Styling wants a raised, flat-faced panel on the left flank of a tractor's hood, above the rear wheel, where the hood itself is curved.

- Datum: on the tractor's middle plane, where the hood's belt line passes over the rear axle. x runs rearward along the belt line, which rises 6.5° toward the tail, y to the right, and z up, square to the belt line.
- The hood's outer surface there is at about y = −571 at z = −44, and curves in to about −533 at z = 88. That is near x = −90; toward the tail it narrows, to about −560 at x = 84, z = −44 and −525 at x = 36, z = 88. Its surface file is supplied.
- The hood's lower edge, over the wheel arch, lies at about z = −25 from x = −230 to −150, and falls to −61 at x = 84. The panel must stay above it.
- The panel should cover roughly x = −230 to 80 and z = −40 to 90, and stand no further out than y = −590.
- It is fixed to the finished hood without holes in it.
- It carries no load but wind, washing and the odd branch, in full sun.
- 50 a year, and the shape may still change.

The back must fit a curved hood and the front must be flat, so the depth varies from about 15 mm at the foot to 45 at the rear corner of the top. A solid block would be heavy and a formed sheet would need its own plug. Printing in PA12 powder needs no tool at 50 a year, and a change of shape costs only a new file.

It is a hollow cap with 3 mm walls, open toward the hood. The side walls end on the hood's own surface, less 0.15 mm for adhesive, so it is bonded along its rim and the hood stays whole. The open back also lets loose powder out.

Bonded all round, a cap without a vent shuts its air in. Warmed by the sun from 20 to 60 °C, that air gains up to 101 × 40 / 293 = 14 kPa, which on 27 400 mm² is 380 N: it bulges the flat face and pulls at the bond. So a 4 mm hole goes through the lower wall, near the front corner, where it also drains: with the belt line's rise, that corner lies 6 mm lower than the rear one. The hole keeps about 4 mm off the hood, clear of the adhesive, and is left open when the cap is painted.

The outline has four sides with 8 mm corners. The face leans in 16 mm from foot to top, with the flank. Paint covers the grain and keeps the sun off the nylon.

CAD program (CadQuery, mm):

```python
"""Left blister."""

import math
import cadquery as cq

LEFT, RIGHT = (-1, 1)
WALL = 6
BOND = 0.15
SKIN = [  # the cage of the shell's inside, from the nose to the tail; each row runs from the rim up to the centre line
    [(-2100, 460, -470), (-2210, 432, -350), (-2355, 365, -250), (-2443, 245, -200), (-2459, 100, -180), (-2461, 0, -180)],
    [(-2060, 462, -410), (-2180, 416, -180), (-2333, 345, -10), (-2418, 235, 95), (-2436, 100, 125), (-2438, 0, 125)],
    [(-2010, 466, -350), (-2120, 414, -60), (-2283, 332, 200), (-2385, 218, 345), (-2406, 95, 378), (-2408, 0, 380)],
    [(-1940, 472, -290), (-2025, 425, 20), (-2170, 360, 320), (-2268, 240, 443), (-2305, 110, 461), (-2310, 0, 463)],
    [(-1830, 482, -240), (-1870, 446, 70), (-1920, 404, 340), (-1960, 300, 456), (-1980, 140, 481), (-1980, 0, 483)],
    [(-1550, 503, -200), (-1550, 474, 90), (-1550, 428, 345), (-1550, 318, 440), (-1550, 150, 459), (-1550, 0, 461)],
    [(-1100, 538, -190), (-1100, 511, 70), (-1100, 456, 315), (-1100, 335, 398), (-1100, 160, 420), (-1100, 0, 422)],
    [(-650, 570, -190), (-650, 541, 50), (-650, 466, 280), (-650, 335, 368), (-650, 160, 390), (-650, 0, 394)],
    [(-250, 592, -190), (-250, 561, 40), (-250, 468, 250), (-250, 332, 347), (-250, 160, 386), (-250, 0, 394)],
    [(50, 588, -190), (50, 556, 30), (50, 458, 225), (50, 330, 316), (50, 160, 344), (50, 0, 350)],
    [(220, 560, -190), (220, 526, 20), (220, 448, 195), (220, 340, 290), (220, 170, 280), (220, 0, 290)],
    [(330, 532, -190), (330, 496, 20), (330, 444, 175), (330, 355, 258), (330, 215, 130), (330, 0, 110)],
    [(480, 490, -190), (480, 456, 10), (480, 426, 125), (480, 365, 195), (480, 245, 20), (480, 0, 0)],
]
SKIN_FOOT = -160
BLISTER_SIDE, BLISTER_Y, BLISTER_WALL = [(-232, -14), (84, -44), (36, 88), (-152, 88)], (586, 570), 3  # side view; how far out its foot and its top stand
BLISTER_VENT, BLISTER_VENT_AT = 4, (-212, 573, -14)  # lets warm air and water out through the lower wall, at its lowest end


def faired(cage, steps=4):
    """Points on the cubic B-spline that a cage of points controls; it ends on the cage's ends."""
    cage = [cage[0] * 2 - cage[1], *cage, cage[-1] * 2 - cage[-2]]
    spans = [(k, i / steps) for k in range(len(cage) - 3) for i in range(steps)] + [(len(cage) - 4, 1)]
    return [(cage[k] * (1 - t) ** 3 + cage[k + 1] * (3 * t**3 - 6 * t * t + 4) + cage[k + 2] * (-3 * t**3 + 3 * t * t + 3 * t + 1) + cage[k + 3] * t**3) / 6 for k, t in spans]


def skin():
    """The inside face of the shell, on which it is formed."""
    rows = [[cq.Vector(x, side * y, z) for side, half in ((LEFT, row), (RIGHT, row[-2::-1])) for x, y, z in half] for row in SKIN]
    return cq.Face.makeSplineApprox([faired(list(column)) for column in zip(*map(faired, rows))], tol=0.3, minDeg=3)


def outside_of(face, depth=WALL):
    """The other face of the sheet that lies on a face of a forming tool."""
    sheet = face.thicken(math.copysign(depth, face.normalAt().z))
    return max(sheet.Faces(), key=lambda f: f.Area())  # the shell bulges, so its outside is the largest


def room_under(face):
    """All that a face of the shell encloses."""
    around = cq.Solid.makeBox(SKIN[-1][0][0] + 2598, 1400, 800, cq.Vector(-2600, -700, SKIN_FOOT))
    return min(around.split(face).Solids(), key=lambda s: s.Center().z)


(x0, z0), (x1, z1), _, (_, top) = BLISTER_SIDE
foot = (0, LEFT * BLISTER_Y[0], z1)
face = cq.Plane(origin=foot, xDir=(1, 0, 0), normal=(0, LEFT * (top - z1), BLISTER_Y[0] - BLISTER_Y[1]))
beyond = cq.Workplane(face).rect(1000, 1000).extrude(300)
vent = (
    cq.Workplane("XY", origin=(BLISTER_VENT_AT[0], LEFT * BLISTER_VENT_AT[1], BLISTER_VENT_AT[2]))
    .circle(BLISTER_VENT / 2)
    .extrude(5, both=True)  # it ends inside the cap
)

cover = (
    cq.Workplane("XZ")
    .polyline(BLISTER_SIDE)
    .close()
    .extrude(700)
    .edges("|Y")
    .fillet(8)
    .cut(beyond)
    .faces(">Y")
    .shell(-BLISTER_WALL)
    .cut(cq.Workplane(obj=room_under(outside_of(skin(), WALL + BOND))))
    .cut(vent)
)

result = cover
```
